- A thumb-operated stop for the swinging handle of a pool robot. Slid out, it lets the handle fold to 20° above the deck at the rear. Slid 7 mm toward the pivot, it limits the rearward lean to 46° from upright. In the out position it also stops the handle 51° forward of upright.
- Datum: handle's pivot, y along the handle's leg.
- The leg is a fork, 9 mm thick with a gap of 14.6. Its face has a recess 0.6 deep and 20.6 wide, from y 16 to 43.5.
- Grooves in one inner side of the fork, at y 39.5 and 32.5, mark the two positions.
- Posts of a lug on the deck, before and behind the pivot: outer faces 26.5 away, 6.6 wide, tops 10 above the pivot's axis.
- Thumb force about 5 N. The lifting load bypasses it.
- Pool water and sand. 200,000 a year.

It has to slide, snap and spring, so it is acetal, which runs well on ABS and bends often without tiring. Injection moulding makes plate, hooks and spring in one piece.

The plate is 20.4 wide and 20.5 long, so in the 27.5 recess it can move 7 and no more. Two arms reach through the fork's gap, and 0.8 barbs catch behind its 9 mm legs. Slots in the plate beside the arms let blades of the mould form the barbs, without slides.

A leaf about 1.1 thick and 8 long carries a small nose that clicks into the grooves. It bends by 0.35, a strain of about 1%.

Under the plate stands a fin, 2.6 thick, with two stop faces: one lies on the rear post when the handle is folded, the other at 46° of lean with the clip slid in. The plate's lower edge, backed by a rib across its underside, meets the front post. Five ribs on top give the thumb a hold.

The part in build123d (millimetres):

```python
"""Stop clip. Slides in the handle's fork and meets the lug's posts; z = 0 is the underside of its plate."""

import math
from build123d import *

HANDLE_RANGE = (20, 141)
HANDLE_T = 9
FORK_W = 14.6
CLIP_W, CLIP_Y, CLIP_T, CLIP_SINK, CLIP_SLOT_Y, CLIP_WINDOW_Y = 20.4, (23, 43.5), 1.8, 0.6, (25.8, 41.5), 33.6
CLIP_TRAVEL, WORK_LEAN, FIN_T, FIN_END = 7, 46, 2.6, 32.5  # slid out, the clips let the handle fold; slid in, they limit its lean
BARB, BARB_Y = 0.8, (26, 36.5)
DETENT_Y = 39.5
DETENT_W = 3.6
DETENT_T = 1.1
DETENT_L = 8
NOSE_H = 1.5
DETENT = 0.35
POST_Y = 26.5
POST_H = 10
CUT, KEEP = Mode.SUBTRACT, Mode.INTERSECT


def slope(degrees):
    return math.tan(math.radians(degrees))


def drafted(outline, z0, z1, grow=0.0, draft=1.0):
    """A solid of that outline, grown by so much at z0 and narrowing toward z1."""
    ends = ((z0, grow), (z1, grow - abs(z1 - z0) * slope(draft)))
    return Solid.make_loft([Pos(0, 0, z) * outline(g).face().outer_wire() for z, g in ends], ruled=True)


def oblong(x0, x1, y0, y1, r=0.0):
    """A rectangular outline that can be grown."""
    def outline(grow):
        with BuildSketch() as sketch:
            with Locations(((x0 + x1) / 2, (y0 + y1) / 2)):
                Rectangle(x1 - x0 + 2 * grow, y1 - y0 + 2 * grow)
            if r:
                fillet(sketch.vertices(), r + grow)
        return sketch.sketch
    return outline


def pad(x0, x1, y0, y1, z0, z1, r=0.0, draft=1.0, mode=Mode.ADD):
    """A drafted block or pocket, at full size at z0."""
    add(drafted(oblong(x0, x1, y0, y1, r), z0, z1, 0, draft), mode=mode)


def diamond(grow):
    """Outline of a clip's detent, and of the grooves that it clicks into."""
    with BuildSketch() as sketch:
        RegularPolygon(0.9 + grow * math.sqrt(2), 4)
    return sketch.sketch


def clip_slot(z):
    """The slot beside a barb of the stop clip, from its plate's underside to that height."""
    return drafted(oblong(FORK_W / 2 - 0.15, FORK_W / 2 + 1.45, *CLIP_SLOT_Y), 0, z, 0, math.copysign(0.7, -z))


def on_post(y, tilt, slid):
    """The point of a clip's fin that lies on the lug's post, with the handle at that tilt and the clip slid in so far."""
    return y, POST_H / math.cos(math.radians(tilt)) - (y - slid) * slope(tilt) - HANDLE_T / 2 + CLIP_SINK


(near, far), side, back = CLIP_Y, FORK_W / 2, CLIP_SINK - HANDLE_T - 0.1
step = math.hypot(POST_Y, POST_H) + 0.5
with BuildPart() as arm:
    with BuildSketch(Plane.XZ):
        Polygon((side - 1.6, 0), (side - 1.4, back - 2.2), (side - 0.3, back - 2.2), (side + BARB, back - 0.6), (side + BARB, back), (side - 0.05, back), (side - 0.15, 0), align=None)
    extrude(amount=-far)
    pad(0, CLIP_W, *BARB_Y, 0, back - 3, mode=KEEP)
with BuildPart() as detent:
    with BuildSketch(Plane.XZ):
        Polygon((side - 0.25 - DETENT_T, 0), (side - DETENT_T, -DETENT_L), (side - 0.05, -DETENT_L), (side - 0.15, 0), align=None)
    extrude(amount=-far)
    pad(0, CLIP_W, DETENT_Y - DETENT_W / 2, DETENT_Y + DETENT_W / 2, 0, -DETENT_L, mode=KEEP)
    with Locations((side + DETENT - 0.85, DETENT_Y)):
        add(drafted(diamond, NOSE_H - DETENT_L, -DETENT_L, 0, 0) & drafted(oblong(0, 2, -2, 2), 0, -DETENT_L, 0, 0))
with BuildPart() as fin:  # with a rib across the edge that meets the front post
    with BuildSketch(Plane.YZ):
        folded, working = ([on_post(y, *pose) for y in ys] for ys, pose in (((near + 0.1, step), (HANDLE_RANGE[0], 0)), ((step + 0.2, step + 1.5), (90 - WORK_LEAN, CLIP_TRAVEL))))
        Polygon((near, 0), *folded, *working, (FIN_END - 0.3, working[1][1]), (FIN_END, 0), align=None)
    extrude(amount=side, both=True)
    add(drafted(oblong(-FIN_T / 2, FIN_T / 2, 0, far), 0, -20, 0, 0.7) + drafted(oblong(0.2 - side, side - 0.2, 0, near + CLIP_T), 0, -20, 0, 0.7), mode=KEEP)
with BuildPart() as clip:
    pad(-CLIP_W / 2, CLIP_W / 2, near, far, 0, CLIP_T, 0.8, 3)
    add(clip_slot(CLIP_T), mode=CUT)
    add(mirror(clip_slot(CLIP_T), Plane.YZ, mode=Mode.PRIVATE), mode=CUT)
    add([arm.part, mirror(arm.part, Plane.YZ, mode=Mode.PRIVATE), fin.part, detent.part])
    with Locations(*((0, near + 5.5 + 3.3 * k) for k in range(5))):  # thumb ribs
        pad(-4.2, 4.2, -0.7, 0.7, CLIP_T, CLIP_T + 0.6, 0.5, 15)
    pad(-2.2, 2.2, CLIP_WINDOW_Y - 0.7, CLIP_WINDOW_Y + 0.5, CLIP_T + 1, 0, draft=0, mode=CUT)

result = clip.part
```
